Each removable locating pin on a cart shelf screws into one of these from above. The pin has an 11.95 mm spigot 3 mm long, then an M10 thread that ends 16 mm below the shelf sheet's top face; it is fitted by hand and may bring 100 N down or sideways. From that top face, the sheet is 2 mm thick with a 17.6 mm hole and needs a ledge to lie on. A tubular bearer with a 20.25 mm hole through it lies from 13 to 28 mm down, and nothing may project below. Sheet and bearer are stainless and are acid-polished after joining. Liquid must not pass through. The order is 1,600 a year.

Side load should go through the spigot, not the thread, so the mouth is a reamed 12 mm bore, 4 mm deep, with the M10 thread below it. The thread reaches 19 mm and the drilling 22, which leaves a 6 mm floor in a 28 mm length. Nothing drips through, and the pin cannot bottom.

The body is 20 mm bright 304 bar, so only the top needs turning: a 17 mm neck, 2 mm long, ends flush in the sheet and leaves a shoulder under it. The body passes through the bearer and ends level with its underside. The bearer is hollow, so it takes a seam all round the body at both walls, or acid would get into the tube; the upper one is welded before the sheet goes on and covers it. A third seam, round the neck, closes the hole in the sheet.

The bar is necked and parted on a lathe. The hole is made only after the shelf is welded, through a jig plate, because welding would shift and distort a finished bore.

CAD program (CadQuery, mm):

```python
"""Pin seat. Goes through the bearer; its neck ends flush in the shelf sheet."""

import cadquery as cq

TUBE = 30
SHEET = 2
MAT_T = 2
SEAT_D, SEAT_NECK, SEAT_H = 20, 17, TUBE - MAT_T
SEAT_BORE, SEAT_BORE_L, SEAT_CORE_D, SEAT_TAP_L, SEAT_DRILL_L = 12, 4, 8.5, 19, 22  # blind M10 under a reamed mouth
SHANK_D = 10

seat = (
    cq.Workplane("XY")
    .circle(SEAT_NECK / 2)
    .extrude(-SHEET)
    .faces("<Z")
    .workplane()
    .circle(SEAT_D / 2)
    .extrude(SEAT_H - SHEET)
)
for d, depth in ((SEAT_BORE, SEAT_BORE_L), (SHANK_D, SEAT_TAP_L), (SEAT_CORE_D, SEAT_DRILL_L)):
    seat = seat.faces(">Z").workplane().hole(d, depth)

result = seat
```
